Each jaw of a locking C-clamp ends in a pad that has to lie flat on the work.

Take the pad's rivet as datum.
- Jaw tip: 6 mm thick, an arc of 10.4 mm radius about the rivet, with a flat on each side that limits the rocking. Its hole is 7.3 mm.
- Rivet: 6.5 mm shoulder, 5.5 mm tail to be spun over, 10.4 mm between heads. It should not carry the clamping force.
- Rocking: 26° each way.
- Load: 2 kN from the tip into the work, at an average pressure of 5 MPa or less.
- The same pad fits both jaws. 200,000 a year, at the lowest cost that a press shop can reach.
- Grit, damp and weld spatter.

At 200,000 a year a single strip of sheet, finished in one progressive die, is the cheapest route. The strip is 2 mm DC01, soft enough to fold back with a 1 mm inside radius. The pads are case-hardened in bulk and plated.

The foot is 29 mm long with an 18 mm wide flat, about 500 mm² with its rounded corners. So 2 kN gives 4 MPa. Its inner face lies 10.5 mm from the rivet, 0.1 mm off the tip's arc. That gap closes before the rivet takes up its play, and the load goes straight from tip to foot.

Two arms fold back over the foot and turn up into ears 6.4 mm apart, 0.2 mm a side round the tip. The ears only locate the pad, so they can be short and end 6 mm above the rivet. One ear is pierced for the rivet's shoulder, the other for its tail.

The soft core alone may yield from about 1.7 kN, so the pad relies on its hard case. That needs a load test.

CAD program (FreeCAD, mm):

```python
"""Swivel pad. A foot with two arms, each hemmed back over it and turned up into an ear."""

import math

import FreeCAD as App
import Part
from FreeCAD import Vector

JAW_T = 6
PAD_T = 2
SIDE_PLAY = 0.2
HOLE_PLAY = 0.2
PIVOT_D = 6.5
TAIL_D = 5.5
PIVOT_HOLE = PIVOT_D + HOLE_PLAY
TAIL_HOLE = TAIL_D + HOLE_PLAY / 2
PAD_L, PAD_W, PAD_H, PAD_CORNER = 29, 24, 12.5, 5
EAR_W, EAR_TOP, HEM_R, EAR_BEND_R = 18.5, 6, 1, 1
EAR_OUT, FOOT_HALF = JAW_T / 2 + SIDE_PLAY + PAD_T, PAD_W / 2 - PAD_T - HEM_R


def rivet_holes(*places):
    """In a fork: the rivet's shank passes the near wall, and its shoulder bears on the far one."""
    holes = []
    for x, y in places:
        holes.append(Part.makeCylinder(TAIL_HOLE / 2, 2 * PAD_W, Vector(x, y, -PAD_W)))
        holes.append(Part.makeCylinder(PIVOT_HOLE / 2, 20, Vector(x, y, 0)))
    return holes[0].multiFuse(holes[1:])


def line(start, end):
    return Part.LineSegment(start, end).toShape()


def arc(start, middle, end):
    return Part.Arc(start, middle, end).toShape()


def section_point(z, y):
    """A point of the arm's section, on the side of the ear."""
    return Vector(-EAR_W / 2, y, z)


foot = PAD_T / 2 - PAD_H
back = foot + PAD_T + 2 * HEM_R
bend_z, bend_y = EAR_OUT + EAR_BEND_R, back + PAD_T / 2 + EAR_BEND_R

hem_y = (foot + back) / 2
outer_bend = EAR_BEND_R * math.sqrt(0.5)
inner_bend = (EAR_BEND_R + PAD_T) * math.sqrt(0.5)

p1 = section_point(0, foot - PAD_T / 2)
p2 = section_point(FOOT_HALF, foot - PAD_T / 2)
p3 = section_point(FOOT_HALF, back + PAD_T / 2)
p4 = section_point(bend_z, back + PAD_T / 2)
p5 = section_point(EAR_OUT, bend_y)
p6 = section_point(EAR_OUT, EAR_TOP)
p7 = section_point(EAR_OUT - PAD_T, EAR_TOP)
p8 = section_point(EAR_OUT - PAD_T, bend_y)
p9 = section_point(bend_z, back - PAD_T / 2)
p10 = section_point(FOOT_HALF, back - PAD_T / 2)
p11 = section_point(FOOT_HALF, foot + PAD_T / 2)
p12 = section_point(0, foot + PAD_T / 2)

section = Part.Wire([
    line(p1, p2),
    arc(p2, section_point(PAD_W / 2, hem_y), p3),
    line(p3, p4),
    arc(p4, section_point(bend_z - outer_bend, bend_y - outer_bend), p5),
    line(p5, p6),
    line(p6, p7),
    line(p7, p8),
    arc(p8, section_point(bend_z - inner_bend, bend_y - inner_bend), p9),
    line(p9, p10),
    arc(p10, section_point(FOOT_HALF + HEM_R, hem_y), p11),
    line(p11, p12),
    line(p12, p1),
])
arm = Part.Face(section).extrude(Vector(EAR_W, 0, 0))
arms = arm.fuse(arm.mirror(Vector(0, 0, 0), Vector(0, 0, 1))).removeSplitter()

# The ear's round top stands on square shoulders, a little above the round's centre
middle_y = EAR_TOP - PAD_L / 2
bottom_y, shoulder_y = middle_y - PAD_H / 2, middle_y + PAD_H / 2
round_y = EAR_TOP - EAR_W / 2
round_x = math.sqrt((EAR_W / 2) ** 2 - (shoulder_y - round_y) ** 2)

round_left = Vector(-round_x, shoulder_y, -PAD_W)
round_right = Vector(round_x, shoulder_y, -PAD_W)
sides = Part.makePolygon([
    round_left,
    Vector(-EAR_W / 2, shoulder_y, -PAD_W),
    Vector(-EAR_W / 2, bottom_y, -PAD_W),
    Vector(EAR_W / 2, bottom_y, -PAD_W),
    Vector(EAR_W / 2, shoulder_y, -PAD_W),
    round_right,
])
top = arc(round_right, Vector(0, EAR_TOP, -PAD_W), round_left)
outline = Part.Face(Part.Wire(sides.Edges + [top])).extrude(Vector(0, 0, 2 * PAD_W))

plate = Part.makeBox(
    PAD_L, PAD_T, 2 * FOOT_HALF, Vector(-PAD_L / 2, foot - PAD_T / 2, -FOOT_HALF)
)
corners = [e for e in plate.Edges if abs(e.tangentAt(e.FirstParameter).y) > 0.99]
plate = plate.makeFillet(PAD_CORNER, corners)

pad = arms.common(outline).fuse(plate).cut(rivet_holes((0, 0))).removeSplitter()

result = pad
Part.show(result)
```
